- Closes the rear of a drone's battery box. It's opened by hand at every pack change.
- Datum: middle of the box floor's top face, seen from outside; x right, y up.
- Box: two 2 mm side walls, outer faces at x = ±58 mm, whose ends are the door's seat. The floor runs on under the door; a deck lies at y = 90, and screw heads stand 1.65 mm down from it over the door's swing.
- Hinge: on the right, two 2.4 mm rivets at x = 47.85, y = 35 and 55.
- Latch: on the left wall. Its 20 mm wide wire bail hooks a spring strip, 0.76 mm thick and up to 20 mm wide. The strip is riveted at x = -44, y = 40 and 50, is free to bend from x = -49.5 outward, and must move in by 0.5 mm, or 0.8 mm as the latch passes dead centre.
- Leads: two, 6.5 mm thick, leave side by side at x = -25, y = 67, and stay on the pack.
- Load: 26 N of pack when the drone stands on its tail.
- 200 a year.

The leads decide the outline. They stay on the pack while the door swings, so a closed hole won't do. A notch 20 mm wide runs from the top edge down to y = 61, with 4 mm corners, and leaves room for a rubber edging.

The door is routed from 2 mm phenolic laminate, 116 mm wide to cover both wall ends. It starts 0.5 mm above the floor and stops 2.5 mm below the deck, 0.85 mm clear of the screw heads, so it swings without rubbing.

The spring strip needs space to bend. Behind its free length I mill a recess 1 mm deep and 24 mm high, out through the left edge. That clears the 0.8 mm it moves at most, and leaves 1 mm of laminate, the door's thinnest place. On the same edge a lobe stands out 2.5 mm and holds the bail out on the strip's tip.

Four 2.5 mm holes take the rivets of hinge and strip.

The part in CadQuery (millimetres):

```python
"""Door."""

import cadquery as cq

RIVET_HOLE = 2.5
PANEL_T = 2
BOX_W = 116
BOX_H = 90
DOOR_TOP_GAP = 2.5
DOOR_LOBE, DOOR_LOBE_W = 2.5, 26  # keeps the bail out on the keeper's tip
DOOR_NOTCH_W = 20
DOOR_NOTCH_Z = 61
DOOR_NOTCH_R = 4
LATCH_Z = 45  # latch and hinge, above the floor
HINGE_KNUCKLE = 3.7
HINGE_HOLE_X = 12
HINGE_HOLES = (-10, 10)
HINGE_Y = BOX_W / 2 + HINGE_KNUCKLE / 2
KEEPER_ROOT_W = 20
KEEPER_HOLES = [(-44, y) for y in (-5, 5)]
KEEPER_FREE = -49.5
KEEPER_RECESS = 1
INLET_Y = -25


def outline(*corners):
    """A polygon, PANEL_T thick; a third number rounds that corner."""
    plate = cq.Workplane("XY").polyline([c[:2] for c in corners]).close().extrude(PANEL_T)
    for c in corners:
        if len(c) > 2:
            corner = cq.selectors.NearestToPointSelector((c[0], c[1], PANEL_T / 2))
            plate = plate.edges("|Z").edges(corner).fillet(c[2])
    return plate


def keeper_recess():
    return (
        cq.Workplane("XY", origin=(KEEPER_FREE - KEEPER_ROOT_W / 2, LATCH_Z, PANEL_T))
        .rect(KEEPER_ROOT_W, KEEPER_ROOT_W + 4)
        .extrude(-KEEPER_RECESS)
        .edges("|Z")
        .fillet(1.7)
    )


y, top, a, b = BOX_W / 2, BOX_H - DOOR_TOP_GAP, INLET_Y - DOOR_NOTCH_W / 2, INLET_Y + DOOR_NOTCH_W / 2
lobe = [(-y, DOOR_LOBE_W / 2 + 2 * DOOR_LOBE, 2), (-y - DOOR_LOBE, DOOR_LOBE_W / 2, 1)]
door = outline(
    (-y, 0.5, 1), (y, 0.5, 1), (y, top, 1), (b, top, 2),
    (b, DOOR_NOTCH_Z, DOOR_NOTCH_R), (a, DOOR_NOTCH_Z, DOOR_NOTCH_R), (a, top, 2), (-y, top, 1),
    *[(x, LATCH_Z + z, r) for x, z, r in lobe],
    *[(x, LATCH_Z - z, r) for x, z, r in reversed(lobe)],
)
holes = (
    cq.Workplane("XY")
    .pushPoints(
        [(HINGE_Y - HINGE_HOLE_X, LATCH_Z + z) for z in HINGE_HOLES]
        + [(x, LATCH_Z + z) for x, z in KEEPER_HOLES]
    )
    .circle(RIVET_HOLE / 2)
    .extrude(PANEL_T)
)

result = door.cut(holes).cut(keeper_recess())
```
